- Job: the standing axle of a conveyor roller. It carries two bearings and braces the conveyor's rails apart.
- Datum: the middle of its length, on the axis.
- Rails: inner faces at ±140 mm, with 8.5 mm holes on the axis. An M8 screw comes through each and reaches 12 mm past the face. The rails must clamp this part alone.
- Bearings: middles at ±124 mm. Each sits on a plastic sleeve whose bore is about 12.2 mm once fitted. At ±118.2 mm three springy nibs in the sleeve close to an 11.86 mm circle and must grip lightly.
- The part is pushed endways through both sleeves at assembly.
- Load: 1,000 N downward at each bearing; no rotation.
- Indoors, 0 to 35 °C, splashes from mopping.
- 100,000 a year.

The sleeves' bores point to 12 mm, a stock size of bright drawn bar, so the outside stays as drawn and only the ends are machined. The check is the threaded length: 1,000 N at 16 mm from the rail gives 16 N m, and a 12 mm bar with an M8 hole takes 118 MPa. Only the end face, cut down by its chamfer and countersink, is weaker. Slack screws leave it almost no bending; rigid clamping brings at most 1,000 N × 16 mm × 264/280 = 15.1 N m, or 184 MPa. Drawn 11SMnPb30 of this size yields at about 400 MPa, so both sections hold in bending. The screws must still be tight, to brace the rails and keep the end faces from working against them.

Free-cutting 11SMnPb30 suits the facing, drilling and tapping, and zinc plating covers the splashes. The bar is cut to 280 mm, so its end faces meet the rails.

Each end has 15 mm of full thread for a screw that reaches 12 mm. The tap's lead takes 3 mm more, and the 6.8 mm hole goes on to 22 mm to leave room for chips. An 8.6 mm countersink starts the screw. The 0.5 mm outer chamfers keep the ends from shaving the plastic nibs as the shaft goes through.

The model, in CadQuery:

```python
"""Shaft."""

from math import radians, tan
import cadquery as cq

BETWEEN_RAILS = 280
SHAFT_D, SHAFT_CHAMFER = 12, 0.5
THREAD_D = 8
COUNTERSINK_D = 8.6
THREAD_DEPTH, TAP_LEAD = 15, 3  # full thread, and the tap's lead beyond it
TAP_DRILL_D, DRILL_DEPTH, DRILL_POINT = 6.8, 22, 140
TAP_DEPTH = THREAD_DEPTH + TAP_LEAD

end, drill_r = BETWEEN_RAILS / 2, TAP_DRILL_D / 2

# countersink, thread, tap drill and its point
tapped_hole = (
    cq.Workplane("XZ")
    .polyline([
        (0, end),
        (0, end - DRILL_DEPTH - drill_r / tan(radians(DRILL_POINT / 2))),
        (drill_r, end - DRILL_DEPTH),
        (drill_r, end - TAP_DEPTH),
        (THREAD_D / 2, end - TAP_DEPTH),
        (THREAD_D / 2, end - (COUNTERSINK_D - THREAD_D) / 2),
        (COUNTERSINK_D / 2, end),
    ])
    .close()
    .revolve(360, (0, 0, 0), (0, 1, 0))
)

shaft = (
    cq.Workplane("XY")
    .cylinder(BETWEEN_RAILS, SHAFT_D / 2)
    .edges("%CIRCLE")
    .chamfer(SHAFT_CHAMFER)
    .cut(tapped_hole)
    .cut(tapped_hole.mirror("XY"))
)

result = shaft
```
